- Holds the plastic fitting where welding wire, coming off a spool, enters its conduit.
- Datum: a point on the spool stand's flat face; x along the wire's way out, y square to it, z off the stand.
- Stand: 5 mm steel with M5 threads at (0, 14) and (-10, -14).
- Fitting: an M10 stem with a nut behind and a 17 mm body in front. Its axis runs along x at y -20, z 42, and its shoulder sits at x 30.
- Spool axis: at (-160.6, 48.4). A guard 126 mm in radius surrounds it; keep clear.
- The conduit hangs free and whips as the robot moves: allow 30 N at the fitting, in any direction.
- Make 400 a year. Spatter and dust.

The fitting's axis runs parallel to the stand, 42 mm above it, so an angle bracket is the simplest answer: one leaf on the stand, one standing up with a hole.

- **Process:** laser-cut from 3 mm S235, bent once and painted.
- **Upright leaf:** its outer face is at x 30, with a 10.5 mm hole at y -20, z 42. The wire then passes 68 mm from the spool's axis.
- **Edge round the hole:** the leaf ends 16 mm beyond the hole's centre, which supports both the 17 mm body and the nut.
- **Width at the bend:** about 70 mm. A 30 N pull at 42 mm gives 1.3 N m, or 12 MPa.
- **Foot:** two 5.5 mm holes over the stand's threads. It stays about 20 mm clear of the guard.
- **Corners:** 5 mm radius.

CAD program (OpenSCAD, mm):

```openscad
// Conduit holder.

$fn = 96;

BEND_RATIO = 1.25;  // inner radius of sheet bends in thicknesses
BEND_K = 0.43;      // neutral layer
PLATE = 3;
CLEARANCE = 5.5;    // for the M5 holder screws
HOLDER_SPOTS = [[0, 14], [-10, -14]];
INLET_SPOT = [30, -20, 42];
INLET_HOLE = 10.5;
FRONT = -44;
REAR = 26;
eps = 0.01;

// The length of flat sheet that goes into a bend.
function allowance(t, angle) = PI / 180 * abs(angle) * (BEND_RATIO + BEND_K) * t;

// From a bend line in the flat to the corner in which the outer faces would meet.
function setback(t, angle) = (BEND_RATIO + 1) * t * tan(abs(angle) / 2) - allowance(t, angle) / 2;

HOLDER_LINE = INLET_SPOT.x - setback(PLATE, 90);
eye = HOLDER_LINE + INLET_SPOT.z - setback(PLATE, 90);

bend_start = HOLDER_LINE - allowance(PLATE, 90) / 2;
bend_end = HOLDER_LINE + allowance(PLATE, 90) / 2;
inner = BEND_RATIO * PLATE;
outer = inner + PLATE;

// Round holes through the flat sheet.
module pierce(spots, d) {
    for (spot = spots)
        translate(spot) circle(d = d);
}

module conduit_holder_flat() {
    difference() {
        offset(r = 5) offset(delta = -5)
            polygon([
                [-22, -26], [10, FRONT], [eye + 16, FRONT],
                [eye + 16, 0], [HOLDER_LINE + 12, REAR], [-14, REAR]
            ]);
        pierce(HOLDER_SPOTS, CLEARANCE);
        pierce([[eye, INLET_SPOT.y]], INLET_HOLE);
    }
}

// The flat sheet between two x positions.
module leaf(from, to) {
    linear_extrude(PLATE)
        intersection() {
            conduit_holder_flat();
            translate([from, FRONT - 1]) square([to - from, REAR - FRONT + 2]);
        }
}

// The quarter bend, reaching eps into the sheet at both ends.
module bend() {
    step = 360 / $fn;
    translate([bend_start, REAR, outer])
        rotate([90, 0, 0])
            linear_extrude(REAR - FRONT)
                polygon(concat(
                    [[-eps, -outer]],
                    [for (a = [-90:step:0]) outer * [cos(a), sin(a)]],
                    [[outer, eps], [inner, eps]],
                    [for (a = [0:-step:-90]) inner * [cos(a), sin(a)]],
                    [[-eps, -inner]]
                ));
}

module conduit_holder() {
    union() {
        leaf(-30, bend_start);
        bend();
        translate([bend_start + outer, 0, outer])
            rotate([0, -90, 0])
                translate([-bend_end, 0, 0])
                    leaf(bend_end, eye + 20);
    }
}

conduit_holder();
```
